Job: hold the left half of a touchscreen to the robot's column. Quantity: 150 a year, indoors.

Datum is the column's axis and the floor. Left is the robot's own left, which is the visitor's right. The column is 60 × 60 mm tube. Two M6 bolts cross it from left to right through its axis, at heights 1,062 and 1,134, with sleeves inside so that they can be tightened fully.

The screen leans back 13 degrees. The centre of its glass is 195 mm ahead of the axis at height 1,143. Spacers, 16 mm across, end in a plane 63 mm behind the glass and parallel to it. The two on your side stand 50 mm left of the middle, 50 mm above and below the screen's centre measured along the screen. M4 screws pass through from behind you.

Display and case weigh 3.7 kg, and visitors press anywhere on the 552 × 336 mm face with 30 N. Nothing may reach behind the column's rear face.

A press at the screen's side edge is the worst case for this piece: 30 N at 276 mm from the middle, on fixings 50 mm to each side of it, loads the near side with 30 × 326 / 100 = 98 N. The display's weight adds a little, so I take 110 N.

One L of 3 mm aluminium 5052 does the job, cut by laser and bent once with a 3 mm inside radius. The web lies flat on the column's left face. The lip turns outward and meets the spacers. Its screws are 17 mm from the web, so even if a press at a corner loads only half the lip, it sees 110 × 17 / (62 × 3² / 6) = 20 MPa, far below yield.

The 13 degree lean is in the blank: the bend runs parallel to the screen, and the two 6.6 mm bolt holes are cut at the angle of the upright column. No second bend is needed.

The bracket is 124 mm high, which leaves 12 mm from the centre of each 5 mm screw hole to the edge. The web is trimmed along the column's rear face.

The part in CadQuery (millimetres):

```python
"""Left screen bracket."""

import math
import cadquery as cq

SCREEN_T = 21
SCREEN_LEAN, SCREEN_Y, SCREEN_Z = 13, -187, 1143
VESA = 100
SCREEN_SPACER = 42
NECK_Y = 8
CLEAR = {3: 3.4, 4: 4.5, 5: 5.5, 6: 6.6, 8: 9, 10: 10.5}
COLUMN = 60
PLATE_T, PLATE_BEND = 3, 3
BRACKET_BOLTS_Z, BRACKET_H, BRACKET_LIP = (1062, 1134), 124, 34


def sin(angle):
    return math.sin(math.radians(angle))


def cos(angle):
    return math.cos(math.radians(angle))


def leaning(y, z, lean):
    """A plane that faces the visitor and leans back."""
    return cq.Plane(origin=(0, y, z), xDir=(1, 0, 0), normal=(0, -cos(lean), sin(lean)))


SCREEN = leaning(SCREEN_Y, SCREEN_Z, SCREEN_LEAN)


def make_left_screen_bracket():
    """Drawn in the screen's frame, from the centre of its glass. SCREEN_Y and NECK_Y count backward from a line 8 mm ahead of the column's axis, which lies at NECK_Y."""
    face, side = -SCREEN_T - SCREEN_SPACER, COLUMN / 2
    bracket = (
        cq.Workplane("XZ")
        .polyline([
            (side + BRACKET_LIP, face),
            (side, face),
            (side, face - 220),
            (side + PLATE_T, face - 220),
            (side + PLATE_T, face - PLATE_T),
            (side + BRACKET_LIP, face - PLATE_T),
        ])
        .close()
        .extrude(BRACKET_H / 2, both=True)
        .edges(cq.selectors.NearestToPointSelector((side, 0, face)))
        .fillet(PLATE_BEND + PLATE_T)
        .edges(cq.selectors.NearestToPointSelector((side + PLATE_T, 0, face - PLATE_T)))
        .fillet(PLATE_BEND)
    )

    # the side ends flush with the back of the column
    behind = (
        cq.Workplane("XY")
        .box(200, 100, 400, centered=(True, False, True))
        .translate((0, NECK_Y + COLUMN / 2, SCREEN_Z))
    )
    bracket = bracket.cut(cq.Workplane(obj=behind.val().moved(cq.Location(SCREEN).inverse)))

    screen_holes = (
        cq.Workplane("XY", origin=(VESA / 2, 0, face))
        .rarray(1, VESA, 1, 2)
        .circle(2.5)
        .extrude(-PLATE_T)
    )
    bolts = [SCREEN.toLocalCoords(cq.Vector(side, NECK_Y, z)) for z in BRACKET_BOLTS_Z]
    column_holes = (
        cq.Workplane("YZ", origin=(side, 0, 0))
        .pushPoints([(p.y, p.z) for p in bolts])
        .circle(CLEAR[6] / 2)
        .extrude(PLATE_T)
    )
    return bracket.cut(screen_holes).cut(column_holes)


result = make_left_screen_bracket()
```
